- Carries one side of a robot's bending wrist and centres its strain wave gear. 200 a year.
- Datum: the flange seat in the fork's cheek, measured inward. The seat lies in a recess 114 mm wide. Its bore is 90 mm, 9 mm long, with twelve M5 threads on 100 mm.
- The wrist's bearing, 55 × 72 × 9 mm, sits from 24.5 to 33.5 mm.
- The wrist turns round this part, in a groove 92 mm across to 25.5 mm deep, then 82 mm across to 34.5 mm.
- The gear's flexible cup, 81 mm across, has its back face at 20.8 mm. The fixed toothed ring, 110 mm across with twelve holes on 100 mm, must start 23.8 mm outward from that face.
- Loads: about 1000 N across the bearing and 400 N along it at rest, 304 N m peak on the toothed ring.
- The gear's grease must stay clear of the cheek joint.

Three round fits must share one axis: the cheek's bore, the bearing and the toothed ring. That makes it a turned part, in 6061-T6. Bearing seat and cheek pilot are cut in one chucking, and a collet on that pilot holds the part for the ring's seat.

The toothed ring starts 3 mm outside the cheek's seat, so the flange under it is 3 mm thick. A rim 3 mm high and 1.5 mm wide centres the ring, and still clears the 114 mm recess by 0.5 mm.

Inward, the pilot runs on past the cheek as a sleeve. Its 84 mm bore clears the cup by 1.5 mm and leaves a 3 mm wall. At 24.5 mm the outside steps down to 80 mm for the narrower groove, with 4 mm of metal round the bearing. A 2 mm lip stops the bearing's outer ring.

Twelve plain holes let the M5 screws clamp ring and housing together. Peak torque asks about 500 N of each.

CAD program (OpenSCAD, mm):

```openscad
// J5 housing. Heights (z) run outward from the wrist's centre; the cheek's seat, the brief's datum, is at z = 62.

$fn = 192;

LEAD = 0.5;  // lead-in chamfer
FIT = 0.04;
CLEAR = 5.5;  // M5, ISO 273, medium
CUP_OD = 110;
CUP_PCD = 100;
CUP_SCREWS = 12;
CUP_DEPTH = 23.8;
WAVE_PILOT = 3;
BEND_BEARING = [55, 72, 9];
CHEEK_BORE = 90;
CHEEK_SEAT_Y = 62;
BEND_BEARING_Y = 28.5;
HOUSING_T = 3;
HOUSING_WALL = 3;
HOUSING_RIM = 1.5;

SPLINE_Y = CHEEK_SEAT_Y + HOUSING_T;  // where J5's circular spline begins
CUP_FACE_Y = SPLINE_Y - CUP_DEPTH;
HOUSING_STEP_Y = BEND_BEARING_Y + BEND_BEARING[2];
HOUSING_END_D = BEND_BEARING[1] + 8;
CHEEK_PILOT_R = (CHEEK_BORE - FIT) / 2;
RIM_R = CUP_OD / 2 + HOUSING_RIM;
HOUSING_BORE_R = CHEEK_BORE / 2 - HOUSING_WALL;
BEND_SEAT_R = BEND_BEARING[1] / 2 + 0.01;
eps = 0.1;

// Half section, as (radius, height) corners
HOUSING_OUTSIDE = [
    [HOUSING_END_D / 2 - LEAD, BEND_BEARING_Y],
    [HOUSING_END_D / 2, BEND_BEARING_Y + LEAD],
    [HOUSING_END_D / 2, HOUSING_STEP_Y],
    [CHEEK_PILOT_R - 1, HOUSING_STEP_Y],
    [CHEEK_PILOT_R, HOUSING_STEP_Y + 1],
    [CHEEK_PILOT_R, CHEEK_SEAT_Y],
    [RIM_R, CHEEK_SEAT_Y],
    [RIM_R, SPLINE_Y + WAVE_PILOT]
];
HOUSING_INSIDE = [
    [CUP_OD / 2 + LEAD, SPLINE_Y + WAVE_PILOT],
    [CUP_OD / 2, SPLINE_Y + WAVE_PILOT - LEAD],
    [CUP_OD / 2, SPLINE_Y],
    [HOUSING_BORE_R, SPLINE_Y],
    [HOUSING_BORE_R, CUP_FACE_Y + 2],
    [HOUSING_BORE_R - 2, CUP_FACE_Y - 1],
    [BEND_SEAT_R - 2, CUP_FACE_Y - 1],
    [BEND_SEAT_R - 2, HOUSING_STEP_Y],
    [BEND_SEAT_R, HOUSING_STEP_Y],
    [BEND_SEAT_R, BEND_BEARING_Y + LEAD],
    [BEND_SEAT_R + LEAD, BEND_BEARING_Y]
];

module screw_holes() {
    for (k = [0 : CUP_SCREWS - 1])
        rotate([0, 0, k * 360 / CUP_SCREWS])
            translate([CUP_PCD / 2, 0, CHEEK_SEAT_Y - eps])
                cylinder(d = CLEAR, h = HOUSING_T + 2 * eps);
}

module housing() {
    difference() {
        rotate_extrude()
            polygon(concat(HOUSING_OUTSIDE, HOUSING_INSIDE));
        screw_holes();
    }
}

housing();
```
